The middle phase of a 400 A breaker has to be brought out to a cable stud. All lengths are from the axis of the breaker's pad screw, along the bar.

- The pad takes an M10 screw and lies in a recess 33 mm wide, which ends 16.5 mm behind the screw.
- A moulded block, level with the pad, holds the part down by an M6 screw at 60 mm. The cable lug goes on an M10 stud at 90 mm, which the part carries. Both are in line with the pad.
- On the block the part lies between two ribs, 30.6 mm apart and 5 mm high, which take its sideways force in a short circuit.
- The lug is 42 mm wide, so it reaches over the ribs, and must lie flat on the part.
- 400 A continuous, in a closed box at 35 °C ambient.
- 2,000 a year.

Pad and stud are in line and level, so a straight flat bar is enough. It is sawn from 30 x 6 mm copper, 120 mm long, and drilled in a jig, with nothing to bend or profile.

The width of 30 mm fits between the ribs with 0.6 mm of play and enters the pad's recess. The thickness has to exceed the ribs' 5 mm, or the wide lug would rest on plastic; 6 mm lifts it 1 mm clear. The section of 180 mm² carries 400 A at 2.2 A/mm², rising to 2.9 just beside the M6 screw's hole.

The holes are 11 mm at the pad, for some adjustment, 6.6 mm for the block's screw and 10 mm for a stud that is pressed in. Tin keeps the joints from oxidising.

The model, in CadQuery:

```python
"""Terminal. From the breaker's middle pad to its stud.

x is measured from the middle of the box, so the axis of the pad screw is at LOAD_X = -3.5.
"""

import cadquery as cq

KNOB_X = -117
BAR_W = 30
BAR_T = 6
BAR_HOLE = 11
PAD_SPAN = 227
LOAD_X = KNOB_X + PAD_SPAN / 2
LUG_X = LOAD_X + 90
BAR_SCREW_X = LOAD_X + 60

bar = (
    cq.Workplane("XY")
    .moveTo((LOAD_X + LUG_X) / 2, 0)
    .rect(LUG_X - LOAD_X + BAR_W, BAR_W)
    .moveTo(LOAD_X, 0)
    .circle(BAR_HOLE / 2)
    .moveTo(BAR_SCREW_X, 0)
    .circle(6.6 / 2)
    .moveTo(LUG_X, 0)
    .circle(10 / 2)
    .extrude(BAR_T)
)

result = bar
```
